Front half of a gearbox; a rack slider runs on its outer face. Datum: housing centre, x forward, positions as (y, z), mm.
- Frame: rim at x = 1.1; inside it a pilot to x = 1.5, wrapped 0.46 outside the gears' radii below, with 2.4 for the smallest; posts to x = 9.8; 1.7 mm screws at (12.3, −11.5), (−13.15, 12.4).
- Housing bears on the face at x = 10.9; screws at (−12.3, −11), (9.2, 12.3). Cavity 31.4 square, corner −y, −z cut by 2.
- Gears sweep radius 8.1 at (5.9, 0.6), 7.6 at (−6.26, 2.37), 7.4 at (−2.23, −5.53), 1.8 at (5.39, −9.41).
- Output journal 4.8 at (5.9, 0.6), up to 55 N.
- Output pinion on the same axis, from x = 11.05, tip radius 5.84; its 1.2 mm hole for a timing pin stands at (7.04, −3.65).
- 1 mm gear pins at (−6.26, 2.37) and (−2.23, −5.53), to x = 10.6. Their gears end at x = 6.55 and 9.5 respectively.
- Rack: back at y = −1.2, x = 11.05 to 14.2, side thrust 11 N; must stop with its lower end at z = −14.7.
- Lower contact block: 6 wide at y = −7.5, below z = −12.3, up to x = 3.3; the contact in it reaches x = 4.
- 300,000 a year.

Bearing, pin seats and slider bed all need to keep their distances, so one PBT moulding with 30 % glass holds them together.

The plate is 1.1 mm thick. Its bore is the output bush, 0.12 mm larger than the journal. At the full 55 N, some 0.95 mm of length sees about 12 MPa, which is acceptable because it occurs only near standstill.

A 1 mm wall follows the wheels about 0.5 mm from their teeth and drops over the frame, with a notch for the contact block. Posts with blind seats hold the pins and stop the gears 0.07 mm beyond their ends. The seats end only 0.16 mm below the face, so 0.6 mm caps thicken it there.

On the face, a 1.1 mm rail backs the rack against the pinion's side thrust, and a ledge at its foot is the lower stop. A 1.2 mm hole beside the bush takes a timing pin.

CAD program (CadQuery, mm):

```python
"""Gear case."""

from math import acos, atan2, cos, degrees, hypot, radians, sin
import cadquery as cq

DRAFT = 0.5
KEY = 2.0  # one corner of the cavity is filled, so cover and drive go in one way only
STROKE = 12.0
OVERTRAVEL = 0.3  # from each end of the stroke to the hard stop
SLIDE_PLAY, RAIL_PLAY = 0.15, 0.1
CASE_X = 10.9  # front face of the gear case
SLIDER_BOTTOM = -2.4
SPINE_Y = -1.2  # back of the rack
RIB_T = 1.1
MOTOR_PINION, FIRST_WHEEL = (0.3, 9, 0.45), (0.3, 48, -0.45)
SECOND_PINION, THIRD_WHEEL = (0.35, 10, 0.4), (0.35, 40, 0.05)
THIRD_PINION, OUTPUT_WHEEL = (0.5, 10, 0.4), (0.5, 30, 0.1)
RACK_PINION = (0.8, 12, 0.3)
FLOAT, OUTPUT_FLOAT = 0.04, 0.07  # centres are this much short, as the gears float apart on their pins and in their bushes
RACK_W = 3.0


def pitch_r(gear):
    return gear[0] * gear[1] / 2


def centres(pinion, wheel):
    return pitch_r(pinion) + pitch_r(wheel) + pinion[0] * (pinion[2] + wheel[2])


def step(start, length, angle):
    """The point that lies a length from start, at an angle."""
    return (start[0] + length * cos(radians(angle)), start[1] + length * sin(radians(angle)))


OUTPUT_ANGLE, SECOND_ANGLE, MOTOR_ANGLE = 217, 117, -27
OUTPUT_AT = (5.9, 0.6)
FIRST_AT = step(OUTPUT_AT, centres(THIRD_PINION, OUTPUT_WHEEL) - OUTPUT_FLOAT, OUTPUT_ANGLE)
SECOND_AT = step(FIRST_AT, centres(SECOND_PINION, THIRD_WHEEL) - FLOAT, SECOND_ANGLE)
MOTOR_AT = step(FIRST_AT, centres(MOTOR_PINION, FIRST_WHEEL), MOTOR_ANGLE)
RACK_Y = OUTPUT_AT[0] - pitch_r(RACK_PINION) - RACK_PINION[0] * RACK_PINION[2]
FRAME_X = 0.2
FRAME_FACE = 1.1
GEAR_ROOF = 9.8
SECOND_X = 3.25
THIRD_X = 4.8
END_PLAY = 0.07
SECOND_L = 3.3
THIRD_L = 4.7
AXLE_D = 1.0
AXLE_L = 10.0
AXLE_X = 0.6
JOURNAL_D = 4.8
BUSH_PLAY = 0.12
HUB_D = 6.0
SECTOR_ANGLE = 285
INDEX_D, INDEX_AT = 1.2, step((0, 0), 4.4, SECTOR_ANGLE)  # timing hole through pinion and gear case
PLATE = 15.6
PLATE_R = 1.3
CASE_WALL = 1.0
GEAR_CLEAR = 0.5
OUTPUT_ROOM, SECOND_ROOM, FIRST_ROOM, PINION_ROOM = 8.1, 7.6, 7.4, 2.4  # radii that the wheels' teeth sweep, to a tenth, and a wider one for the motor's pinion
POST_D, CAP_H = 2.8, 0.6  # seats of the gear pins
CLEAR_D = 1.9
SHELL_SCREWS = [(-12.3, -11.0), (9.2, 12.3)]
CASE_SCREWS = [(12.3, -11.5), (-13.15, 12.4)]
AXLE_PLAY = 0.03
LEAD_IN, ROOT_R = 0.3, 0.4
CELL_Y = -7.5
HOLDER_W = 6.0
HOLDER_H = 3.3
ROOT_L = 3.8


def across(x):
    """The plane square to X at x; its own axes are Y and Z."""
    return cq.Workplane("YZ", origin=(x, 0, 0))


def gear_room(grow):
    """The outline that wraps the whole train, on the plane square to X."""
    rounds = [(OUTPUT_AT, OUTPUT_ROOM), (SECOND_AT, SECOND_ROOM), (FIRST_AT, FIRST_ROOM), (MOTOR_AT, PINION_ROOM)]
    ways = []
    for (a, ra), (b, rb) in zip(rounds, rounds[1:] + rounds[:1]):
        dy, dz = b[0] - a[0], b[1] - a[1]
        ways.append(degrees(atan2(dz, dy) - acos((ra - rb) / hypot(dy, dz))))
    outline = across(FRAME_FACE).moveTo(*step(MOTOR_AT, PINION_ROOM + grow, ways[-1]))
    for k, (centre, radius) in enumerate(rounds):
        start, sweep = ways[k - 1], (ways[k] - ways[k - 1]) % 360
        outline = outline.lineTo(*step(centre, radius + grow, start)).threePointArc(
            step(centre, radius + grow, start + sweep / 2), step(centre, radius + grow, start + sweep)
        )
    return outline.close()


def rim_edges(part, x, at, within):
    """The edges at level x that lie within a distance of the (y, z) point."""
    return part.edges(cq.selectors.BoxSelector(
        (x - 0.05, at[0] - within, at[1] - within),
        (x + 0.05, at[0] + within, at[1] + within),
        boundingbox=True,
    ))


# Front half of the gearbox, with the slider's bed on its face
case = (
    across(GEAR_ROOF)
    .rect(2 * PLATE, 2 * PLATE)
    .extrude(CASE_X - GEAR_ROOF)
    .edges("|X and <(0,1,1)")
    .chamfer(KEY)
    .edges("|X")
    .fillet(PLATE_R)
)
# Wall round the train; it drops over the frame's pilot
case = case.union(gear_room(GEAR_CLEAR + CASE_WALL).extrude(GEAR_ROOF - FRAME_FACE, taper=-DRAFT))
case = case.cut(gear_room(GEAR_CLEAR).extrude(GEAR_ROOF - FRAME_FACE, taper=DRAFT))
# Notch for the block of the lower contact
case = case.cut(
    across(FRAME_FACE)
    .center(CELL_Y, -PLATE)
    .box(
        HOLDER_W + 2 * SLIDE_PLAY,
        HOLDER_H + SLIDE_PLAY,
        FRAME_X + ROOT_L + LEAD_IN - FRAME_FACE,
        centered=(True, False, False),
    )
)
# Rail behind the rack, and the lower stop
rail = (
    across(CASE_X)
    .center(SPINE_Y - RAIL_PLAY - RIB_T / 2, 0)
    .rect(RIB_T, 2 * PLATE)
    .extrude(RACK_W - SLIDE_PLAY)
)
stop = (
    across(CASE_X)
    .center(SPINE_Y - RAIL_PLAY, -PLATE)
    .rect(RACK_Y - SPINE_Y, PLATE + SLIDER_BOTTOM - STROKE - OVERTRAVEL, centered=False)
    .extrude(RACK_W - SLIDE_PLAY)
)
case = case.union(rail).union(stop)
# Posts with blind seats for the pins, capped on the face; they keep the gears at their levels
caps = (
    across(CASE_X)
    .pushPoints([FIRST_AT, SECOND_AT])
    .circle(POST_D / 2)
    .extrude(CAP_H)
    .cut(
        across(CASE_X)
        .center(SPINE_Y - RAIL_PLAY, -PLATE)
        .rect(PLATE, 2 * PLATE, centered=False)
        .extrude(CAP_H)
    )
)
case = case.union(caps)
for at, level in ((FIRST_AT, THIRD_X + THIRD_L + END_PLAY), (SECOND_AT, SECOND_X + SECOND_L + END_PLAY)):
    post = across(level).center(*at).circle(POST_D / 2).extrude(GEAR_ROOF - level)
    seat = (
        across(level)
        .center(*at)
        .circle((AXLE_D + AXLE_PLAY) / 2)
        .extrude(AXLE_X + AXLE_L + 2 * END_PLAY - level)
    )
    case = case.union(post).cut(seat)
    case = rim_edges(case, level, at, AXLE_D).chamfer(LEAD_IN / 2)
# Bushing, timing hole and screw holes
holes = (
    across(GEAR_ROOF)
    .pushPoints([OUTPUT_AT])
    .circle((JOURNAL_D + BUSH_PLAY) / 2)
    .pushPoints([(OUTPUT_AT[0] + INDEX_AT[0], OUTPUT_AT[1] + INDEX_AT[1])])
    .circle(INDEX_D / 2)
    .pushPoints(SHELL_SCREWS + CASE_SCREWS)
    .circle(CLEAR_D / 2)
    .extrude(CASE_X - GEAR_ROOF)
)
case = case.cut(holes)
case = rim_edges(case, GEAR_ROOF, OUTPUT_AT, HUB_D / 2).chamfer(LEAD_IN / 2)
case = rim_edges(case, GEAR_ROOF, SECOND_AT, 2).fillet(ROOT_R)

result = case
```
